- One part with two jobs: the nut that holds a pneumatic piston on its rod, and the plunger that shuts the rear cushion seal.
- Datum: the floor of a recess in the piston, 20 mm wide and 2.5 mm deep. The part must not stand above the recess beside the plunger.
- The rod's M8 x 1 stub stands 12 mm out of the floor. Tightening torque 4 N m, with thread lock, from the open end; the bumper goes on afterwards.
- Bumper 22 x 10.5 x 1.5, against the piston's face; it stretches over 11.5 mm.
- At the end of stroke, the lip of an 11.5 mm cushion seal is 7.7 mm from the datum. Cushion at least 7 mm of travel.
- The chamber beyond is 13.5 mm wide and ends at 19.5 mm.
- Front-stop blows pull on the thread with 2.6 kN.
- Yearly need: 1,500.

Making the plunger the nut saves a separate nut and its length. The load is mild: clamping of 2.5 kN plus a 2.6 kN blow shears about 150 mm² of thread, or 34 MPa, so 6061-T6 is enough. The blow slightly exceeds the clamping, so the thread lock is needed to keep the nut from working loose. The part is turned, tapped right through, drilled, tumbled and anodised.

A 19.8 mm flange, 2.5 mm thick, fills the piston's recess flush. A hexagon wider than the plunger would not fit past the seal, so two 2.5 mm holes, 15 mm apart in the flange, take a pin socket. At 4 N m each pin pushes with 4/0.015 = 267 N. The bumper later covers the holes.

The bumper's groove is 1.6 mm wide with a 10.5 mm root. The 11.5 mm plunger runs to 15 mm from the datum, 7.3 mm past the lip, and tapers to 10 mm at its 16.5 mm end.

CAD program (FreeCAD, mm):

```python
"""Rear cushion sleeve."""

import FreeCAD as App
import Part
from FreeCAD import Vector

BREAK = 0.3  # broken edges and lead-ins
STUB_M = 8
NUT_RECESS_D, NUT_RECESS = 20, 2.5
SLEEVE_D, SLEEVE_L, SLEEVE_NOSE_D, SLEEVE_TAPER = 11.5, 11, 10, 1.5  # 7.3 of cushion past the seal's lip
NUT_FLANGE_D = NUT_RECESS_D - 0.2
SPANNER_HOLE, SPANNER_PITCH = 2.5, 15  # for the pin socket that tightens the rear sleeve
BUMPER_BORE = 10.5
BUMPER_T = 1.5
BUMPER_GROOVE = 1.6
REAR_SLEEVE_L = NUT_RECESS + BUMPER_T + SLEEVE_L + SLEEVE_TAPER


def pair(pitch):
    return [(-pitch / 2, 0), (pitch / 2, 0)]


groove_top = NUT_RECESS + BUMPER_GROOVE
taper_start = REAR_SLEEVE_L - SLEEVE_TAPER

flange = Part.makeCylinder(NUT_FLANGE_D / 2, NUT_RECESS)
groove_root = Part.makeCylinder(BUMPER_BORE / 2, BUMPER_GROOVE, Vector(0, 0, NUT_RECESS))
body = Part.makeCylinder(SLEEVE_D / 2, taper_start - groove_top, Vector(0, 0, groove_top))
nose = Part.makeCone(SLEEVE_D / 2, SLEEVE_NOSE_D / 2, SLEEVE_TAPER, Vector(0, 0, taper_start))
sleeve = flange.multiFuse([groove_root, body, nose]).removeSplitter()

# Stub bore, with its lead-in at the flange face
sleeve = sleeve.cut(Part.makeCylinder(STUB_M / 2, REAR_SLEEVE_L + 2, Vector(0, 0, -1)))
sleeve = sleeve.cut(Part.makeCone(STUB_M / 2 + BREAK, STUB_M / 2, BREAK))

for x, y in pair(SPANNER_PITCH):
    sleeve = sleeve.cut(Part.makeCylinder(SPANNER_HOLE / 2, NUT_RECESS + 2, Vector(x, y, -1)))

result = sleeve
Part.show(result)
```
